- Locks a lamp's sliding arm by finger pressure alone, at 0.4 N·m or less, and is seen from the front.
- Datum: the arm's axis. The arm is 12.7 mm in diameter.
- It runs in an M6 × 0.75 thread through one wall of a brass sleeve, from 6.5 to 11 mm from the datum.
- A soft pad sits between screw and arm. Its disc is 4.8 mm across and 1 mm thick; its stem, 3.08 mm across and 3 mm long, must be held by the screw so that both come out together.
- Thrust on the arm: about 330 N.
- Fingers need room behind the head when it is tight.
- 1,200 a year, used indoors.

An 18 mm head lets two fingers make 0.4 N·m with about 22 N each. It is 4 mm thick, with chamfered edges and a fine knurl on the rim.

The shank is 8.65 mm long. Tightened on the arm, it holds the head 5 mm clear of the sleeve, and 3.65 mm of it is in the sleeve's thread. Less the tip's 0.4 mm chamfer, that is about four turns.

A 3 mm hole in the tip, 4 mm deep, grips the pad's 3.08 mm stem and leaves 1 mm for trapped air. The ring of metal round that hole carries the thrust at about 30 MPa under the pad's disc.

Under the head, a 4.8 mm undercut lets the threading tool run out. In torsion it sees 18 MPa. Brass C360 is ample for that. It is turned, polished and lacquered to suit the sleeve.

The model, in OpenSCAD:

```openscad
// Thumb screw. Its head's underside is on z = 0 and its shank points down; tightened, the arm's axis is at z = -16.

$fn = 96;

EDGE = 0.4;  // broken edge
LEAD = 0.6;  // lead-in
KNOB_D = 18;
KNOB_T = 4;
KNOB_OUT = 16;
SCREW_D = 6;
UNDERCUT_D = 4.8;
UNDERCUT_W = 1.5;
PAD_T = 1;
PAD_STEM = 3;
PAD_HOLE = 3;
ARM_D = 12.7;
SHANK_L = KNOB_OUT - ARM_D / 2 - PAD_T;

module screw() {
    rotate_extrude()
        polygon([
            // knob; its fine knurl is cut but not drawn
            [0, KNOB_T],
            [KNOB_D / 2 - LEAD, KNOB_T],
            [KNOB_D / 2, KNOB_T - LEAD],
            [KNOB_D / 2, LEAD],
            [KNOB_D / 2 - LEAD, 0],
            // undercut
            [UNDERCUT_D / 2, 0],
            [UNDERCUT_D / 2, -UNDERCUT_W],
            // shank
            [SCREW_D / 2, -UNDERCUT_W],
            [SCREW_D / 2, -SHANK_L + EDGE],
            [SCREW_D / 2 - EDGE, -SHANK_L],
            // hole for the pad's stem
            [PAD_HOLE / 2, -SHANK_L],
            [PAD_HOLE / 2, -SHANK_L + PAD_STEM + 1],
            [0, -SHANK_L + PAD_STEM + 1]
        ]);
}

screw();
```
